- Stacked ring that sets the distance between stator discs in a turbomolecular pump. Ten per pump, 6,000 a year.
- Stator discs: two loose halves of 0.6 mm sheet, 111.8 mm outside, one disc between each ring and the next. Pitch is 10 mm.
- The halves must be held all round, with no way for gas behind them.
- Rotor inside: 107.5 mm, 51,000 rpm. It grows about 0.1 mm in radius when hot.
- Envelope outside: 114 mm bore, slid down over the finished stack, whose top it presses.
- The lowest ring stands on a body step of 112 mm diameter, 1.6 mm high, with no disc between.
- Height errors add up: the rings may contribute about 0.02 mm each.
- High vacuum; fragments of a failed rotor strike here first.

The height follows at once: 10 − 0.6 = 9.4 mm, gauged within 0.02 mm. Turning from 6061 tube gives the parallel faces and wastes little metal.

The bore is 109 mm, 0.75 mm off the blade tips. The outside is 113.8 mm, so the envelope slides over. That leaves 2.4 mm of wall, all the room there is for stopping fragments.

The top carries a 112 mm step, 1.6 mm high, like the body's. From the underside hangs a thin skirt, 112.1 mm inside and 1.4 mm long. It closes round both stator halves and laps 0.8 mm over the step below, so each ring centres on the last with 0.1 mm clearance.

The skirt is 0.2 mm shorter than the step. Even on the body, where no sheet lies between, the flat faces meet first. Edges are broken only 0.2 mm, to keep the pinching faces wide.

The model, in FreeCAD:

```python
"""Spacer ring."""

import FreeCAD as App
import Part
from FreeCAD import Vector

LOOSE = 0.2
BORE = 114
LAND_FIT = 0.1
ROW_PITCH = 10
SHEET = 0.6
SPACER_H, SPACER_BORE, SPACER_D = ROW_PITCH - SHEET, 109, BORE - LOOSE
NEST_D, NEST_H, SPACER_EDGE = 112, 1.6, 0.2  # each spacer's skirt shuts in the stator halves and centres on the step below

inner, outer = SPACER_BORE / 2, SPACER_D / 2
nest, skirt = NEST_D / 2, (NEST_D + LAND_FIT) / 2
step, low = SPACER_H - NEST_H, LOOSE - NEST_H
size = SPACER_EDGE

# The half section, with its outside corners chamfered
half = [
    (inner, size),
    (inner, SPACER_H - size),
    (inner + size, SPACER_H),
    (nest - size, SPACER_H),
    (nest, SPACER_H - size),
    (nest, step),
    (outer - size, step),
    (outer, step - size),
    (outer, low + size),
    (outer - size, low),
    (skirt + size, low),
    (skirt, low + size),
    (skirt, 0),
    (inner + size, 0),
]
points = [Vector(x, 0, z) for x, z in half]
face = Part.Face(Part.makePolygon(points + points[:1]))
ring = face.revolve(Vector(0, 0, 0), Vector(0, 0, 1), 360)

result = ring
Part.show(result)
```
